This wheel drives the upper of two steel strap layers forward over the lower one in a hand tensioner. It slides onto a hexagon shaft, 15.875 mm across flats and 18 mm over its trimmed corners, in a gap 11.5 mm wide between two walls, and its rim must end 0.15 mm short of a toothed plug whose top lies 16.27 mm from the shaft's axis. The worst torque is 62 N m, with 8.8 kN pressing rim and strap together; the strap is smooth, 0.38 to 0.64 mm thick, and the rim has to grip it with a sideways force of three quarters of the pressing force, about 100 straps a day. Plan for 4,000 a year.

Gripping at 0.75 means biting into the strap, so the rim needs sharp, hard points: O1 tool steel at 60 HRC. I hob the rim twice, with a right-hand and a left-hand helix of 20 degrees, 72 teeth each. The crossing cuts leave points with lands of 0.07 mm, in rings 1.8 mm apart. Each ring is turned half a pitch from the next, so the points pit the strap and do not cut a line across it.

The outside is 32.25 mm, a radius of 16.12 mm, which leaves the 0.15 mm to the plug. A width of 11 mm leaves 0.25 mm to each wall. The hexagon bore is broached at 16 mm, with 0.5 mm radii in its corners, where hardened steel would otherwise tend to crack. Between those corners and the roots of the teeth there are still 6 mm of rim.

CAD program (FreeCAD, mm):

```python
"""Feedwheel."""

from math import cos, pi, radians, sin, tan
import FreeCAD as App
import Part
from FreeCAD import Vector

PLAY = 0.05                               # the points' feet are sunk this far into the core, so that they join it
HEX_BORE = 16
HEX_R = 0.5
WHEEL_W = 11
WHEEL_MODULE = 0.4
WHEEL_TEETH = 72
WHEEL_HELIX = 20
WHEEL_SHIFT = 1
POINT_LAND, POINT_FLANK = 0.07, 27        # the point that these leave; its flanks are drawn flat
WHEEL_R = WHEEL_MODULE * (WHEEL_TEETH / 2 / cos(radians(WHEEL_HELIX)) + WHEEL_SHIFT + 1)
ROW = pi * WHEEL_MODULE / 2 / sin(radians(WHEEL_HELIX))   # from one ring of points to the next
ROW_Z = (WHEEL_W + ROW) / 2

X, Z = Vector(1, 0, 0), Vector(0, 0, 1)

depth = 2.25 * WHEEL_MODULE
half, rows = POINT_LAND / 2 + (depth + PLAY) * tan(radians(POINT_FLANK)), round(WHEEL_W / 2 / ROW) + 1

# a point is what two crossing ribs, one of each hand, have in common
foot = WHEEL_R - depth - PLAY
rib = Part.Face(Part.makePolygon([
    Vector(foot, -half, -WHEEL_W / 2),
    Vector(WHEEL_R, -POINT_LAND / 2, -WHEEL_W / 2),
    Vector(WHEEL_R, POINT_LAND / 2, -WHEEL_W / 2),
    Vector(foot, half, -WHEEL_W / 2),
    Vector(foot, -half, -WHEEL_W / 2),
])).extrude(Z * WHEEL_W)
point = rib.rotated(Vector(), X, WHEEL_HELIX).common(rib.rotated(Vector(), X, -WHEEL_HELIX)).Solids[0]
points = [
    point.rotated(Vector(), Z, (k + 2 * i) * 180 / WHEEL_TEETH).translated(Z * (ROW_Z + k * ROW))
    for k in range(-rows, rows)
    for i in range(WHEEL_TEETH)
]

hex_r = HEX_BORE / cos(pi / 6) / 2
corners = [Vector(hex_r * cos(i * pi / 3), hex_r * sin(i * pi / 3), 0) for i in range(6)]
bore = Part.Face(Part.makePolygon(corners + corners[:1])).extrude(Z * WHEEL_W)
upright = [e for e in bore.Edges if abs(e.Vertexes[0].Z - e.Vertexes[-1].Z) > WHEEL_W / 2]
bore = bore.makeFillet(HEX_R, upright)
blank = Part.makeCylinder(WHEEL_R + 1, WHEEL_W).cut(bore)

core = Part.makeCylinder(WHEEL_R - depth, 3 * WHEEL_W, Vector(0, 0, -3 * WHEEL_W / 2))
wheel = core.fuse(points).common(blank)

result = wheel
Part.show(result)
```
